The cap closes a drone's removable battery and forms the top of the aircraft's body. Datum: centre of the battery's underside, z up, mm.

- Body: sphere of radius 84 peaking at z 16, with a round recess 57.15 across and a ledge 1.2 below the surface. Four windows on the diagonals cut into the recess to radius 27.3.
- Battery tub, ABS: its mouth is 47 across inside, with flats 42.6 apart in x.
- Cell: top at z 10.6, corners at radius 22.6; leave about 1 for swelling.
- Battery board: upper face z 1.9; contacts below push it up with 8 N around x 17.6. Between its parts it is bare, for ribs 1.2 thick, at y 1.5 from x 17 to 20.3 and at y −11.6 from x 17.6 to 19.2.
- A fingernail must lift the battery, about 11 N, near its sprung catch at −x.
- 50,000 a year.

The tub is ABS, so a moulded ABS cap can be solvent-cemented to it with no screws or clips.

It is a 1.2 mm shell on the body's own sphere, 56.85 mm across, which leaves an even 0.15 mm gap in the recess and sits flush. At the windows its edge follows their outline. In the one at −x, −y a tab 5.5 mm wide stands out 2 mm, where a nail can get under it close to the sprung catch. Over the cell's corners about 1.1 mm stays free.

The board would otherwise hang on its glue against 8 N. Two ribs, 1.2 mm thick, come down from the cap to 0.05 mm above it and take that push. Four short lugs fit inside the tub's mouth and centre the cap while the cement sets. A small flat on the +y edge keeps the gate's scar out of the gap.

The part in build123d (millimetres):

```python
"""Battery cap. Its z = 0 lies 17 (WELL_Z) below the centre of the battery's underside."""

from functools import cache
from math import acos, atan2, cos, degrees, hypot, radians, sin, sqrt, tan
from build123d import *

SIDES = (-1, 1)
DIAGONALS = (45, 135, 225, 315)
DRAFT = 0.6
RIB_DRAFT = 1
GLUE_GAP = 0.05
WHEELBASE = 118
ARM = WHEELBASE / 2
BODY_H = 33
DOME_R = 84
SKIN = 1.2
WINDOW_IN = 27.3
WINDOW_R = 18.7
WINDOW_ARC = 36
SHOULDER_R = 8
HORN_R = 2.2
HORN_ANGLE = 48
POD_WAIST_R = 7.8
CAP_D = 57
CAP_GAP = 0.15
CAP_FLAT = 28.1  # at the rear, for the gate's scar
TAB_SIZE = (2, 5.5)
TAB_ANGLE = 225
WELL_Z = 17
TUB_R = 24  # at its foot
TUB_DRAFT = 3.5
TUB_FLAT = 22.4
TUB_T = 1.1
TUB_FLAT_WALL = 1.2
TUB_FLOOR = WELL_Z + TUB_T
THIN_BOARD = 0.8
BOARD_RIBS = [(17, 20.3, 1.5), (17.6, 19.2, -11.6)]  # from, to and y of the cap's ribs, between the battery board's parts
BOARD_RIB_T = 1.2


def slope(angle):
    return tan(radians(angle))


def polar(centre, radius, angle):
    return Vector(centre) + Vector(cos(radians(angle)), sin(radians(angle))) * radius


def dome_z(radius, depth=0.0):
    """Height of the dome, or of a sphere that lies depth under it."""
    return BODY_H - DOME_R + sqrt((DOME_R - depth) ** 2 - radius**2)


@cache
def dome(depth=0.0):
    """All that lies under the dome, less depth."""
    reach = 68
    with BuildPart() as ball:
        with BuildSketch(Plane.XZ):
            with BuildLine():
                RadiusArc((0, dome_z(0, depth)), (reach, dome_z(reach, depth)), DOME_R - depth)
                Polyline((reach, dome_z(reach, depth)), (reach, -10), (0, -10), (0, dome_z(0, depth)))
            make_face()
        revolve(axis=Axis.Z)
    return ball.part


def window_plan(grow=0.0):
    """The four kidney windows."""
    inner, pod = Vector(WINDOW_IN + WINDOW_R, 0), Vector(ARM, 0)
    shoulder = polar(inner, WINDOW_R - SHOULDER_R, 180 - WINDOW_ARC)
    horn = polar(pod, POD_WAIST_R + HORN_R, 180 - HORN_ANGLE)
    run = horn - shoulder
    flank = degrees(atan2(run.Y, run.X) + acos((SHOULDER_R - HORN_R) / run.length))
    with BuildSketch() as one:
        with BuildLine():
            CenterArc(shoulder, SHOULDER_R + grow, flank, 180 - WINDOW_ARC - flank)
            Line(polar(shoulder, SHOULDER_R + grow, flank), polar(horn, HORN_R + grow, flank))
            CenterArc(horn, HORN_R + grow, -HORN_ANGLE, flank + HORN_ANGLE)
            mirror(about=Plane.XZ)
            CenterArc(inner, WINDOW_R + grow, 180 - WINDOW_ARC, 2 * WINDOW_ARC)
            CenterArc(pod, POD_WAIST_R - grow, 180 - HORN_ANGLE, 2 * HORN_ANGLE)
        make_face()
    return Sketch([one.face().rotate(Axis.Z, turn) for turn in DIAGONALS])


def facing(start, end, x=0.0, y=0.0):
    """The level plane at start that looks toward end."""
    return Plane((x, y, start), x_dir=(1, 0, 0), z_dir=(0, 0, end - start))


def rib(x0, x1, y0, y1, start, end, draft=RIB_DRAFT):
    """A rib, block or slot along Z that narrows from start to end."""
    with BuildPart() as block:
        with BuildSketch(facing(start, end, (x0 + x1) / 2, (y0 + y1) / 2)):
            Rectangle(abs(x1 - x0), abs(y1 - y0))
        extrude(amount=abs(end - start), taper=draft)
    return block.part


def tub_radius(z):
    return TUB_R + (z - WELL_Z) * slope(TUB_DRAFT)


@cache
def make_battery_cap():
    with BuildPart() as lugs:  # they centre it in the tub while the cement sets
        low = dome_z(TUB_R, SKIN) - 1
        inner = tub_radius(low) - TUB_T - 0.2
        for side in SIDES:
            add(rib(-3, 3, side * (inner - 1), side * inner, dome_z(TUB_R - 2, SKIN / 2), low))
            add(rib(side * (TUB_FLAT - TUB_FLAT_WALL - 1), side * (TUB_FLAT - TUB_FLAT_WALL), -3, 3, dome_z(TUB_FLAT - 3, SKIN / 2), dome_z(TUB_FLAT, SKIN) - 1))
        # two ribs back the battery board against the contacts' push; its glue only keeps it in place
        for start, end, y in BOARD_RIBS:
            add(rib(start, end, y - BOARD_RIB_T / 2, y + BOARD_RIB_T / 2, dome_z(hypot(start, y), SKIN / 2), TUB_FLOOR + THIN_BOARD + GLUE_GAP, DRAFT))
        add(dome(SKIN / 2), mode=Mode.INTERSECT)
    with BuildPart() as cap:
        with BuildSketch():
            Circle(CAP_D / 2 - CAP_GAP / 2)
            split(bisect_by=Plane.XZ.offset(-CAP_FLAT))
            add(window_plan(), mode=Mode.SUBTRACT)
            with PolarLocations(WINDOW_IN, 1, TAB_ANGLE):
                RectangleRounded(2 * TAB_SIZE[0], TAB_SIZE[1], 0.6)
        extrude(amount=BODY_H + 1)
        add(dome(), mode=Mode.INTERSECT)
        add(dome(SKIN), mode=Mode.SUBTRACT)
        add(lugs.part)
    return cap.part


result = make_battery_cap()
```
